Two of these carry a full braiser pan, one on each side. Heights are from the hob and radii from the pan's axis.

- The outer wall has a radius of 130 mm at 42.5 mm height and leans out 14° towards the top. The rim reaches 134.5 mm radius and 64 mm height; the lid above it reaches 136 mm.
- Two 5.2 mm rivets, square to the wall at 42.5 mm height, sit 24° either side of the handle's middle. They leave 3.5 mm for the handle, and their 8 mm tails need flat seats.
- Carry 100 N upward at the grip without lasting bend.
- Leave 25 mm for gloved fingers over the middle 50 mm.
- Stay within 200 mm radius and below the rim.
- Withstand a 180 °C oven and washing.
- Tools open in two halves. 100,000 a year.

Stainless 304 stands the oven and conducts heat poorly, which helps the grip. Investment casting gives the loop, its twist and both feet in one piece. The wax die has two halves, with a parting that follows the twist.

The strap is a lens of 15 by 5 mm with rounded edges. Its upper edge reaches 170 mm radius, which leaves over 30 mm for the fingers. The grip leans 45°, so a broad face rests on them, and its lower edge ends at 181 mm.

The feet turn outward along the wall. They are 4 mm thick and hollowed by 0.5 mm to bed on its curve, which leaves the 3.5 mm that the rivets allow. The load acts 56 mm outside them, so each takes 100 × 56 / 2 = 2,800 N·mm. As twist in a 15 × 3.5 mm section that is 54 MPa in shear, well below yield. The edge of the rivet hole sees more and should be tested.

The part in CadQuery (millimetres):

```python
"""Side handle."""

from math import asin, degrees, tan
import cadquery as cq

pan_h = 64
rim_h, rim_step = 6.5, 1  # the thick band under the rim
step_r, step_h = 100.5, 2  # the low step that the pan stands on
outer_wall = [(step_r, step_h), (112.5, 10), (122, 22), (129.5, 40), (132.5, pan_h - rim_h - rim_step)]
strap_w, strap_t, strap_edge_r = 15, 5, 1.3
foot_t, foot_end_r, foot_round = 4, 13, 0.8
foot_root, foot_tip = 6, 7.5  # a foot is flat from foot_root before its rivet to foot_tip past it
rivet_angle, rivet_z = 24, 42.5
loop_half, loop_reach, loop_arch, loop_heel, loop_rise = 42, 170, 19, 9, 3.5  # along the strap's upper edge
grip_lean = 45
foot_bed = 0.5  # the foot is hollowed to lie on the wall
side_hole_d = 5.2


def turned(axis, angle):
    """A turn about an axis through the origin."""
    return cq.Location((0, 0, 0), axis, angle)


outside = cq.Workplane("XZ").spline(outer_wall).val()
low, high = 0.0, 1.0
for _ in range(40):  # halve the wall's length down to the rivet's height
    middle = (low + high) / 2
    if outside.positionAt(middle).z < rivet_z:
        low = middle
    else:
        high = middle
wall_spot = outside.positionAt(low)
wall_lean = degrees(asin(outside.tangentAt(low).x))
seat = (
    turned((0, 0, 1), rivet_angle)
    * cq.Location((wall_spot.x, 0, rivet_z))
    * turned((0, 1, 0), 90 + wall_lean)
    * turned((0, 0, 1), 90)
)
seats = [seat, turned((0, 0, 1), -2 * rivet_angle) * seat]


def bowl():
    """The body's form up to the rim, solid inside."""
    return (
        cq.Workplane("XZ")
        .moveTo(0, step_h)
        .lineTo(*outer_wall[0])
        .spline(outer_wall[1:], includeCurrent=True)
        .lineTo(0, outer_wall[-1][1])
        .close()
        .revolve(360, (0, 0, 0), (0, 1, 0))
    )


def strap_section(crown):
    """The strap's section, x across its width: flat at crown 0, a lens with round edges at crown 1."""
    edge_r = foot_t / 2 + (strap_edge_r - foot_t / 2) * crown
    half_t = (foot_t + (strap_t - foot_t) * crown) / 2
    x = strap_w / 2 - edge_r
    slope = 2 * (half_t - edge_r) / x
    corner = cq.Vector(x, 0, 0) + cq.Vector(slope, 1, 0).normalized() * edge_r
    x, y = corner.x, corner.y
    return (
        cq.Workplane("XY")
        .moveTo(-x, y)
        .bezier([(0, y + slope * x), (x, y)], includeCurrent=True)
        .threePointArc((strap_w / 2, 0), (x, -y))
        .bezier([(0, -y - slope * x), (-x, -y)], includeCurrent=True)
        .threePointArc((-strap_w / 2, 0), (-x, y))
        .close()
        .val()
    )


def strap(foot, half, reach, arch, heel, rise=0, foot_lean=0, top_lean=0, steps=30):
    """A handle that reaches along x, even about y = 0. foot: the middle of one foot, at its rivet.
    The strap hangs from its upper edge, which climbs by rise; it leans out by foot_lean at the feet and top_lean at the grip."""
    root = cq.Vector(*(foot * cq.Location((-foot_root, strap_w / 2, 0))).toTuple()[0])
    inward = cq.Plane(foot).xDir * -1
    along = cq.Vector(1, 0, 0)
    corner = root + inward * ((half - root.y) / inward.y)
    trim = heel * tan(inward.getAngle(along) / 2)
    heel_start, heel_end = corner - inward * trim, corner + along * trim
    arch_start = cq.Vector(reach - arch, half, root.z)
    edge = cq.Wire.assembleEdges(
        [
            cq.Edge.makeLine(root, heel_start),
            cq.Edge.makeTangentArc(heel_start, inward, heel_end),
            cq.Edge.makeLine(heel_end, arch_start),
            cq.Edge.makeEllipse(
                half,
                arch,
                cq.Vector(reach - arch, 0, root.z),
                cq.Vector(0, 0, -1),
                cq.Vector(0, 1, 0),
                0,
                90,
            ),
        ]
    )
    far, near = [], []
    for k in range(steps + 1):
        spot, ahead = edge.positionAt(k / steps), edge.tangentAt(k / steps)
        out = (spot.x - root.x) / (reach - root.x)
        z = root.z + rise * out**2 * (3 - 2 * out)
        lean = foot_lean * max(1 - 3 * out, 0) ** 2 + top_lean * out**2
        section = strap_section(min(k / 5, 1))
        hang = turned((0, 0, 1), lean) * cq.Location((strap_w / 2, 0, 0))
        for side, sections in ((1, far), (-1, near)):
            plane = cq.Plane((spot.x, side * spot.y, z), (0, 0, -1), (side * ahead.x, ahead.y, 0))
            sections.append(section.moved(cq.Location(plane) * hang))

    tip = cq.Workplane(cq.Plane((foot_tip - foot_end_r, 0, 0), (-1, 0, 0), (0, 0, 1))).cylinder(2 * foot_t, foot_end_r)
    end = (
        cq.Workplane("YZ", origin=(-foot_root, 0, 0))
        .slot2D(strap_w, foot_t)
        .extrude(foot_root + foot_tip)
        .intersect(tip)
        .faces(">X")
        .edges()
        .fillet(foot_round)
    )
    end = cq.Workplane(obj=end.val().moved(foot))
    loop = cq.Workplane(obj=cq.Solid.makeLoft(far + near[-2::-1]))
    return loop.union(end).union(end.mirror("XZ"))


def side_casting():
    """The side handle before it is drilled, in the pan's frame."""
    foot = seat * cq.Location((0, 0, foot_t / 2 - foot_bed))
    form = strap(foot, loop_half, loop_reach, loop_arch, loop_heel, loop_rise, -wall_lean, grip_lean)
    return form.cut(bowl())  # beds the feet on the wall


handle = side_casting()
drill = cq.Workplane("XY").cylinder(3 * foot_t, side_hole_d / 2).val()
for spot in seats:
    handle = handle.cut(cq.Workplane(obj=drill.moved(spot)))

result = handle
```
